A hollow trim pillar stands at the left front of our synthesizer. Design its right-hand side wall, which also backs half of the pillar's front. 60 a year.

Take x from the cabinet's left side, y backward from the module panel (the front is negative) and z from the bench. The pillar is 40 wide and, like the trim, starts at z 15. The cabinet's face is at y -1.5. The front trim's inner face is at y -58; from z 552 it rolls back with a 22 mm inner radius to a flat top with its underside at z 574. The pillar's other half fills x 0 to 19.5. A drip tray begins at x 41.

M4 studs on the trim point backward at x 28, z 50, 280 and 500, and take 55 mm spacers that clamp your part. Eight 3.2 mm tubes pass sideways at y -42, z 376, in a grommet that needs a 20 mm hole. Solvent may drip on it.

A side wall and half a front make an angle: one bend in 1.5 mm DC01 steel, laser-cut and powder-coated white.

The side wall lies at x 40, 1 mm from the tray, and runs from the trim back to the cabinet's face. The front flange reaches x 20.5 and so leaves 1 mm to the other half. It carries three 4.5 mm holes for the studs, and the spacers clamp it there.

The flange ends at z 552, where the trim begins to roll. Only the side wall goes on, to z 573.8, with its edge cut to a 21.8 mm radius that follows the roll 0.2 mm inside it. Above the flange the edge starts 4 mm further back, which clears the bend. The 20 mm hole for the grommet leaves 4.5 mm to the inner face of the front flange.

The part in build123d (millimetres):

```python
"""Inner cheek."""

import math
from typing import NamedTuple
from build123d import *

RIGHT = (1, 0, 0)
BACK = (0, 1, 0)
UP = (0, 0, 1)
FLOOR = 15
TOP = 576
SKIN = 1.5
NOSE = 60
FASCIA_T = 2
PILLAR_W = 40
FASCIA_R = 22
TRIM_Y = -NOSE + FASCIA_T
PILLAR_STUDS = [(28, z) for z in (50, 280, 500)]
CHEEK_STUDS = [(PILLAR_W - x, z) for x, z in PILLAR_STUDS]
TUBE_WAY = (-42, 376)  # y and z where the eight tubes cross the pillar
BASED = (Align.CENTER, Align.CENTER, Align.MIN)


class Holes(NamedTuple):
    """A pattern of like holes.

    kind: cut (by the laser), drill, flat (bottomed), ream, bore, sink (a cone), chamfer (of a bore's mouth), tap, port (tapped, with a flat
    sealing floor) or the clinch nut that they take.
    """

    kind: str
    d: float
    depth: float
    spots: list
    along: tuple
    pitch: float = 0
    blind: bool = False

    @property
    def core(self):
        return round((self.d - self.pitch) * 20 + 0.01) / 20

    @property
    def core_depth(self):
        return self.depth + 2 * self.pitch * self.blind + 0.2 * (self.kind == "port")


def drill(patterns):
    """Cuts the hole patterns from the part in hand; a blind thread has its core hole run on."""
    for h in patterns:
        with Locations(*[Plane(spot, z_dir=h.along).location for spot in h.spots]):
            if h.kind == "sink":
                Cone(h.d / 2, 0, h.depth, align=BASED, mode=Mode.SUBTRACT)
            elif h.kind == "chamfer":
                Cone(h.d / 2 + h.depth, h.d / 2, h.depth, align=BASED, mode=Mode.SUBTRACT)
            else:
                Cylinder(h.d / 2, h.depth, align=BASED, mode=Mode.SUBTRACT)
            if h.pitch and h.blind:
                Cylinder(h.core / 2, h.core_depth, align=BASED, mode=Mode.SUBTRACT)


def strip(points, along, t, radius=None):
    """The edge-on sketch of a bent strip; the points follow the face that is outside at the first bend."""
    plane, radius = Plane(points[0], z_dir=along), radius or t
    face = [plane.to_local_coords(Vector(p)) for p in points]
    runs = [(b - a).normalized() for a, b in zip(face, face[1:])]
    turns = [math.copysign(1, a.cross(b).Z) for a, b in zip(runs, runs[1:])]
    normals = [Vector(-run.Y, run.X) * turns[0] for run in runs]
    mitres = [normals[0], *((a + b) / (1 + a.dot(b)) for a, b in zip(normals, normals[1:])), normals[-1]]
    other = [p + m * t for p, m in zip(face, mitres)]
    with BuildSketch(plane) as section:
        Polygon(*[(p.X, p.Y) for p in face + other[::-1]], align=None)
        for k, turn in enumerate(turns, 1):
            for corner, outer in ((face[k], turn == turns[0]), (other[k], turn != turns[0])):
                fillet(section.vertices().sort_by_distance(corner)[0], radius + t * outer)
    return section.sketch


def fold(points, along, length, t, radius=None):
    extrude(strip(points, along, t, radius), length, dir=along)


def at_y(y, spots):
    return [(x, y, z) for x, z in spots]


def at_x(x, spots):
    return [(x, y, z) for y, z in spots]


def at_z(z, spots):
    return [(x, y, z) for x, y in spots]


right = True

x, crown, centre = PILLAR_W * right, TOP - FASCIA_T - FASCIA_R, TRIM_Y + FASCIA_R
with BuildPart() as cheek:
    fold(at_z(FLOOR, [(x, -SKIN), (x, TRIM_Y), (PILLAR_W / 2 + (0.5 if right else -0.5), TRIM_Y)]), UP, crown - FLOOR, SKIN)
    with BuildSketch(Plane.YZ.offset(x - SKIN * right)):  # its top follows the fascia's bend
        with Locations((centre, crown)):
            Circle(FASCIA_R - 0.2)
            Rectangle(-SKIN - centre, FASCIA_R - 0.2, align=(Align.MIN, Align.MIN))
        with Locations((TRIM_Y + 4, crown)):
            Rectangle(NOSE, NOSE, align=(Align.MIN, Align.MIN), mode=Mode.INTERSECT)
    extrude(amount=SKIN)
    drill(
        [
            Holes("cut", 4.5, SKIN, at_y(TRIM_Y, PILLAR_STUDS if right else CHEEK_STUDS), BACK),
            Holes("cut", 20, SKIN, at_x(x - SKIN * right, [TUBE_WAY]), RIGHT),
        ]
    )

result = cheek.part
```
